Fittings with G1/8 threads have to be joined to a thin-walled tank of peroxide solution. The tank is high-density polyethylene with flat walls 4 mm thick, and a 15 mm hole is cut for each connection. Every robot has six connections, which makes 600 a year.

- The fittings have studs 6 or 9 mm long under a 13 mm hexagon, and seal on a flat face.
- Two of them are optical level switches. Their sensing tip lies 12 to 16 mm below the hexagon and must stand wholly inside the tank.
- The lowest connection is the drain, so nothing may stand up inside and hold liquid back.
- Pressure is that of 230 mm of liquid.
- The joint to the tank must stay tight for the robot's life, and fittings are changed now and then.

Polyethylene can hardly be glued, but it welds to itself. So the boss is HDPE like the tank, turned from bar and spun into the hole until the faces melt together. At 600 a year, turning needs no mould.

- The spigot is 14.9 mm across, for 0.1 mm of play in the hole, with a small chamfer to find it. The weld melts away about 0.5 mm under the flange and the boss sinks that far, so a spigot of 4 mm, like the wall, would stand up 0.5 mm inside and keep some 20 mL from the drain. This one is 3 mm long and ends 0.5 mm below the inside face. The flange is turned 6.5 mm thick, to make up for the melt.
- The flange is 22 mm across. It gives the weld a ring about 3.5 mm wide round the hole, and the 13 mm hexagon a full seat.
- Once welded, that flange stands 6 mm high. With the wall, the seat stands 10 mm from the inside, so a level switch's tip is clear by 2 mm.
- The G1/8 thread runs right through, 9.5 mm in all, and takes both studs. 2.6 mm of wall is left round it.

The model, in CadQuery:

```python
"""Tank boss. Spin-welded into the tank's wall and tapped G1/8"""

import cadquery as cq

TANK_WALL = 4
PORT_D = 9.73
BOSS_D, BOSS_T, BOSS_SPIGOT = 22, 6, 15  # BOSS_T: the flange's height once welded; z = 0 is the tank's outside
MELT, RECESS = 0.5, 0.5  # the weld sinks the flange so far into the wall; the spigot ends so far short of the inside


def turned(*outline):
    """A solid of revolution about z, from the corners (r, z) of its half section."""
    return cq.Workplane("XZ").polyline(outline).close().revolve(360, (0, 0, 0), (0, 1, 0))


spigot, end = BOSS_SPIGOT / 2 - 0.05, RECESS - TANK_WALL

result = turned((PORT_D / 2, end), (spigot - 0.5, end), (spigot, end + 0.5), (spigot, -MELT), (BOSS_D / 2, -MELT), (BOSS_D / 2, BOSS_T), (PORT_D / 2, BOSS_T))
```
